- The wing's top slopes where vertical fasteners come through; this piece gives each one a level face.
- Datum: leading edge and flat underside of the wing, mm.
- Three places, all 202 aft: two M5 thumb screws with 16 heads, and one antenna socket of 6.35 with a nut 8 across flats.
- There the surface is 9.8 up and falls aft at 11.5°. The holes through it are 6.6.
- The level face may lie 11.5 to 13 up.
- A fairing begins 211 aft.
- Clamp load about 200 N from a hand-tightened screw.
- Outdoors, in sun and rain. 300 a year.

One shape serves all three places, because slope and height are the same at each.

It is a 12 mm round with its top level at 12 mm and its underside cut to the wing's 11.5° slope. That makes it 1.0 mm thick at the front edge and 3.5 at the rear; a lower top would thin the front edge further. It ends 208 mm aft, 3 mm short of the fairing.

The 6.5 mm bore passes both the M5 screw and the antenna socket. The remaining ring has 80 mm², so 200 N presses on it with 2.5 MPa, which nylon carries easily.

Printing in PA12 gives the sloped underside without a fixture, and many fit in the gaps of a build.

CAD program (CadQuery, mm):

```python
"""Rear seat, about its fastener's axis: X = 0 is 202 aft of the leading edge, Z = 0 the wing's flat underside; X is aft, Z up."""

import math
import cadquery as cq

CHORD = 245
FLAT_FROM, LAND, RUN_OUT = 37.1, 0.6, 65.9
FOIL_ARCS = [(180, 10.5), (4.5, 129.5), (42, 25), (180, 15.5), (590, 11)]
REAR_BOLT = 202
REAR_SEAT_Z = 12


def way(angle):
    return cq.Vector(math.cos(math.radians(angle)), math.sin(math.radians(angle)))


def foil(plane):
    """The wing's section, drawn from the lower trailing edge round to the upper one."""
    at, heading = cq.Vector(FLAT_FROM, 0), 180
    outline = plane.moveTo(CHORD, 0).lineTo(at.x, at.y)
    for k, (radius, angle) in enumerate(FOIL_ARCS):
        middle = at + way(heading - angle / 4) * (2 * radius * math.sin(math.radians(angle / 4)))
        end = at + way(heading - angle / 2) * (2 * radius * math.sin(math.radians(angle / 2)))
        heading -= angle
        at = end + way(heading) * (LAND if k < len(FOIL_ARCS) - 1 else RUN_OUT)
        outline = outline.threePointArc(middle, end).lineTo(at.x, at.y)
    return outline.close()


x = REAR_BOLT
d = 12
top = REAR_SEAT_Z

wing = foil(cq.Workplane("XZ", origin=(-x, 0, 0))).extrude(20, both=True)

seat = (
    cq.Workplane("XY", origin=(0, 0, 5))
    .circle(d / 2)
    .circle(6.5 / 2)
    .extrude(top - 5)
    .cut(wing)
)

result = seat
```
